- Joins a gripper to the drawbar of a tool spindle, and pushes the tool holder out at release. Datum: nose face, depths inward.
- Shaft: 13 mm bore with its floor at 90 mm, where an 8.2 mm passage goes on. This part stops on the floor when no holder is fitted.
- Release moves it 5 mm forward from there. The seated holder's stud ends at 47 mm and must be pushed 0.5 mm, adjustable by 1.5 either way from the front.
- Gripper: M10 x 1 internal thread in its last 8 mm; 9 mm bore ahead of that.
- Drawbar: M6 x 1 male thread, 10.5 mm long with its relief, and a 2.5 mm air bore that must stay open.
- A hollow M6 x 5 screw locks the setting.
- Loads: 1.35 kN pull, 1.36 kN push.
- 1,500 a year.

The length follows from the travel. Released, the rear face is at 85 mm and the tip must reach 46.5, so the part is 38.5 mm long.

A 12.9 mm flange, 3 mm thick, stops on the bore's floor and backs the gripper. Ahead of it comes the M10 x 1 thread, then an 8 mm nose that clears the gripper's 9 mm bore.

The M6 thread at the rear is 17 mm deep. It holds the drawbar at any setting, with the lock screw ahead of it. The tip has a 5.1 mm hexagon, so a 5 mm key from the front turns the part along the drawbar. A 5 mm bore joins the two and lets air and a smaller key through.

The weakest section in push is the chamfered tip round the hexagon: 1,360 / 16 = 85 MPa. I turn it from 42CrMo4, broach the hexagon and harden to 46 HRC against the knocks.

The part in OpenSCAD (millimetres):

```openscad
// Ejector. Joins gripper and drawbar, knocks the holder out, and stops the bar when there is no holder.
// A 5 mm key through the taper screws it 1.5 mm either way along the bar, which sets the knock-out; the jam screw locks it.
// Drawn from its front tip at z = 0, not from the nose face; z runs inward, to the flange.

$fn = 96;

EDGE = 0.5;
NECK = 2;
RELIEF_DEPTH = 0.7;
CAM_END = 90;
HOLDER_L = 33;
STUD_L = 14;
GRIPPER_D = 12.9;
GRIPPER_THREAD = 10;
GRIPPER_THREAD_L = 8;
THREAD_EDGE = 0.6;
EJECTOR_D = 8;
EJECTOR_FLANGE = 3;
EJECTOR_BORE = 5;
EJECTOR_HEX = 5.1;  // across flats
EJECTOR_HEX_L = 6;
EJECTION = 0.5;
DRAWBAR_THREAD = 6;
DRAW_STROKE = 5;
EJECTOR_TAP = 17;
EJECTOR_L = CAM_END - DRAW_STROKE - (HOLDER_L + STUD_L - EJECTION);

thread = EJECTOR_L - EJECTOR_FLANGE - GRIPPER_THREAD_L + 1;
flange = EJECTOR_L - EJECTOR_FLANGE;
eps = 0.01;

module body() {
    rotate_extrude()
        polygon([
            [0, 0],
            [EJECTOR_D / 2 - EDGE, 0],
            [EJECTOR_D / 2, EDGE],
            [EJECTOR_D / 2, thread],
            [GRIPPER_THREAD / 2 - THREAD_EDGE, thread],
            [GRIPPER_THREAD / 2, thread + THREAD_EDGE],
            // thread relief under the flange
            [GRIPPER_THREAD / 2, flange - NECK],
            [GRIPPER_THREAD / 2 - RELIEF_DEPTH, flange - NECK],
            [GRIPPER_THREAD / 2 - RELIEF_DEPTH, flange],
            [GRIPPER_D / 2, flange],
            [GRIPPER_D / 2, EJECTOR_L - EDGE],
            [GRIPPER_D / 2 - EDGE, EJECTOR_L],
            [0, EJECTOR_L]
        ]);
}

module hexagon(across, height) {
    cylinder(d = across / cos(30), h = height, $fn = 6);
}

difference() {
    body();

    // bore
    translate([0, 0, -eps])
        cylinder(d = EJECTOR_BORE, h = EJECTOR_L + 2 * eps);

    // drawbar thread
    translate([0, 0, EJECTOR_L - EJECTOR_TAP])
        cylinder(d = DRAWBAR_THREAD, h = EJECTOR_TAP + eps);

    // key socket
    translate([0, 0, -eps])
        hexagon(EJECTOR_HEX, EJECTOR_HEX_L + eps);
}
```
